The last gear of a pool cleaner's drive takes 1.7 N m at peak, in both directions, from an 11-tooth hardened pinion (module 0.7, 20°, profile shift +0.4) at 17.85 mm centres and slows it 3.64 times. It sits on a soft stainless shaft, 8 mm with a flat to 7 mm, between a 12 mm collar and a circlip 6.8 mm away, and must keep within 14.85 mm of the axis, where the case's bosses begin. At assembly it slides endwise into mesh, circlip side first; it runs in grease, and the yearly need is 200,000.

Ratio and centres fix 40 teeth with a shift of -0.4, which puts the tips at 14.42 mm and clears the bosses.

The tooth force is 1.7 / 0.014 = 121 N. I estimate 750 N/mm² on the flanks at peak, which needs hardened steel. With flat faces and one level the wheel suits pressing from powder, D bore included, at 200,000 a year.

Reversals would hammer a loose bore. The bore is therefore 8.1 mm, with five hard ribs standing 0.09 mm tight in diameter, which bite into the softer shaft and take out the play; the flat carries the torque. A lead-in on the collar side starts the wheel on the shaft. On the circlip side the teeth's ends are chamfered 0.4 mm, so they find the pinion's gaps as the case closes. Both chamfers end in small lands, so the punches have no feather edge.

CAD program (FreeCAD, mm):

```python
"""Output wheel."""

from math import acos, cos, degrees, pi, radians, sin, tan

import FreeCAD as App
import Part
from FreeCAD import Vector

LEAD_IN = 0.3
CRUSH_R = 0.6
CRUSH_GRIP = 0.09
CRUSH_ROOM = 0.1
WHEEL_RIBS = 6
OUT_D = 8
OUT_FLAT = 7
STAGE_3 = (0.7, 11, 40)
PRESSURE_ANGLE, SHIFT = 20, 0.4  # pinions are shifted out and wheels in
WHEEL_BACKLASH = 0.08
TOOTH_LEAD = 0.4  # chamfer on the ends of the last stage's teeth, which slide into mesh
WHEEL_3_W = 6.8

Z = Vector(0, 0, 1)


def polar(r, angle):
    return Vector(r * cos(radians(angle)), r * sin(radians(angle)), 0)


def gear_outline(module, teeth, shift, backlash):
    """Involute teeth, the first on +x."""
    alpha = radians(PRESSURE_ANGLE)
    pitch = module * teeth / 2
    base, tip, root = pitch * cos(alpha), tip_r(module, teeth, shift), pitch + module * (shift - 1.25)
    foot = root + module / 4
    start = max(base, foot)

    def half(r):
        roll = acos(min(base / r, 1))
        return degrees((module * (pi / 2 + 2 * shift * tan(alpha)) - backlash) / (2 * pitch) + tan(alpha) - alpha - tan(roll) + roll)

    def flank(mid, side):
        edges = []
        if start > foot:
            angle = mid + side * half(start)
            edges.append(Part.LineSegment(polar(foot, angle), polar(start, angle)).toShape())
        curve = Part.BSplineCurve()
        curve.interpolate([polar(r, mid + side * half(r)) for r in radii])
        edges.append(curve.toShape())
        return edges

    radii = [start + (tip - start) * (k / 4) ** 1.5 for k in range(5)]
    edges = []
    for k in range(teeth):
        mid, step = 360 * k / teeth, 360 / teeth
        edges += flank(mid, -1)
        edges.append(Part.Arc(polar(tip, mid - half(tip)), polar(tip, mid), polar(tip, mid + half(tip))).toShape())
        edges += reversed(flank(mid, 1))
        edges.append(Part.Arc(polar(foot, mid + half(start)), polar(root, mid + step / 2), polar(foot, mid + step - half(start))).toShape())
    return Part.Face(Part.Wire(edges))


def wheel_outline(stage):
    return gear_outline(stage[0], stage[2], -SHIFT, WHEEL_BACKLASH)


def tip_r(module, teeth, shift):
    return module * (teeth / 2 + 1 + shift)


def tooth_lead(tip):
    """The chamfer on the teeth's lower ends; it ends in a land, so that the punch has no feather edge."""
    ring = Part.makeCylinder(tip + 1, TOOTH_LEAD)
    return ring.cut(Part.makeCone(tip - 0.15 - TOOTH_LEAD, tip - 0.15, TOOTH_LEAD))


def d_bore():
    """Hard ribs bite into the shaft and take the play out; the flat carries the torque, and the collar and a circlip locate the wheel."""
    bore = Part.makeCylinder((OUT_D + CRUSH_ROOM) / 2, WHEEL_3_W)
    rib = Part.makeCylinder(CRUSH_R, WHEEL_3_W, Vector((OUT_D - CRUSH_GRIP) / 2 + CRUSH_R, 0, 0))
    for k in range(WHEEL_RIBS):
        bore = bore.cut(rib.rotated(Vector(0, 0, 0), Z, 360 * k / WHEEL_RIBS))
    return bore.cut(Part.makeBox(OUT_D, OUT_D, WHEEL_3_W, Vector(OUT_FLAT - OUT_D / 2, -OUT_D / 2, 0)))


wheel = wheel_outline(STAGE_3).extrude(Vector(0, 0, WHEEL_3_W))
# half a tooth round, so that the cone's seam lies in a gap
lead = tooth_lead(tip_r(STAGE_3[0], STAGE_3[2], -SHIFT)).rotated(Vector(0, 0, 0), Z, 180 / STAGE_3[2])
wheel = wheel.cut(lead)
wheel = wheel.cut(d_bore())
# the lead-in ends in a land, so that the punch has no feather edge
wheel = wheel.cut(Part.makeCone(OUT_D / 2 + 0.2, OUT_D / 2 + 0.2 + LEAD_IN, LEAD_IN, Vector(0, 0, WHEEL_3_W - LEAD_IN)))

result = wheel
Part.show(result)
```
